A camera mast of about 4 kg folds 70° forward for transport. You are designing the foot that ties its two side plates to the robot's deck. All positions are from the fold pivot: x forward, y left, z up.

- Side plates: inner faces at y = ±30.85, M5 screws at x = −24 and 34, z = −40.
- Deck rail: top at z = −46, with a T-slot for M5 nuts along y = 17.5. The rail covers y from 5 to 30 only.
- Deck: 25 mm below the rail's top. At (18, −20) a spacer tube, 18 mm across and 25 mm high, stands on it, level with the rail's top. An M6 screw can come up through deck and spacer.
- Mast: 60 mm square tube. Its lower end swings on a 32.7 mm radius.

Folded, the mast must rest on your part, and that puts about 0.4 kN on it. The robot drives over kerbs and gets hosed down. 100 a year.

Height is tight: from the rail at −46 to the swinging mast end at −32.7 there are 13.3 mm. The base is 12 mm thick, which leaves 1.3 mm. For the same reason the two M5 rail screws are counterbored 6 mm, so their heads lie below the surface.

At the front a 10 mm upstand rises to z = −19.6. Its inner edge at x = 34 is where the tube's underside arrives at 70°, so the folded mast lies on it. The inner corner has a 7.2 mm radius, which a cutter leaves and which strengthens the root.

The rail carries only the left half, so the other half stands on the spacer at (18, −20). An M6 thread there takes a screw from below the deck, which clamps the base onto the spacer and can't bend it down into the 25 mm gap. The side plates screw into M5 threads in the middle of the 12 mm edge.

The profile is constant across the width, so it is milled in outline from 6061-T6 and then drilled.

CAD program (CadQuery, mm):

```python
"""Mast base."""

import math
import cadquery as cq

PITCH = {2.5: 0.45, 3: 0.5, 4: 0.7, 5: 0.8, 6: 1, 8: 1.25, 10: 1.5}
CLEARANCE = {2.5: 2.9, 3: 3.4, 4: 4.5, 5: 5.5, 6: 6.6, 8: 9, 10: 11}
CAP_HEAD = {3: 5.5, 4: 7, 5: 8.5, 6: 10, 8: 13}
HULL_TOP = 192
GASKET_GAP = 6
DECK_T = 6
DECK_Z = HULL_TOP + GASKET_GAP
DECK_TOP = DECK_Z + DECK_T
RAIL = 25
RAIL_Y = 112.5
RAIL_TOP = DECK_TOP + RAIL
MAST = (-345, 95, 275)
MAST_FOLD = 70
OUTER_TUBE = (60, 3, 10, 356)
MAST_GAP = 61.7
MAST_BASE_Z = RAIL_TOP - MAST[2]
MAST_BASE_SCREWS = [(-10, RAIL_Y - MAST[1]), (18, RAIL_Y - MAST[1])]
MAST_CHEEK_SCREWS = [(-24, -40), (34, -40)]
MAST_LEG = (18, -20)


def tapped(m, points, face, depth):
    """A blind thread, over a pilot hole two pitches deeper."""
    core = round(m - PITCH[m], 2)
    plane = cq.Workplane("XZ", origin=(0, face, 0))
    thread = plane.pushPoints(points).circle(m / 2).extrude(depth)
    pilot = plane.pushPoints(points).circle(core / 2).extrude(depth + 2 * PITCH[m])
    return thread.union(pilot)


half, top = MAST_GAP / 2, MAST_BASE_Z + 12
stop = (34 * math.cos(math.radians(MAST_FOLD)) - OUTER_TUBE[0] / 2) / math.sin(math.radians(MAST_FOLD))  # the folded mast lies on this edge
swing = 7.2 * math.sqrt(0.5)

base = (
    cq.Workplane("XZ")
    .moveTo(-32, MAST_BASE_Z)
    .lineTo(44, MAST_BASE_Z)
    .lineTo(44, stop)
    .lineTo(34, stop)
    .lineTo(34, top + 7.2)
    .threePointArc((34 - 7.2 + swing, top + 7.2 - swing), (34 - 7.2, top))
    .lineTo(-32, top)
    .close()
    .extrude(half, both=True)
)

floor = cq.Workplane("XY", origin=(0, 0, top))
base = (
    base.copyWorkplane(floor)
    .pushPoints(MAST_BASE_SCREWS)
    .cboreHole(CLEARANCE[5], CAP_HEAD[5] + 1, 6, 12)
    .copyWorkplane(floor)
    .pushPoints([MAST_LEG])
    .hole(6, 12)
)

cheek_screws = tapped(5, MAST_CHEEK_SCREWS, half, 12)
base = base.cut(cheek_screws).cut(cheek_screws.mirror("XZ"))

result = base
```
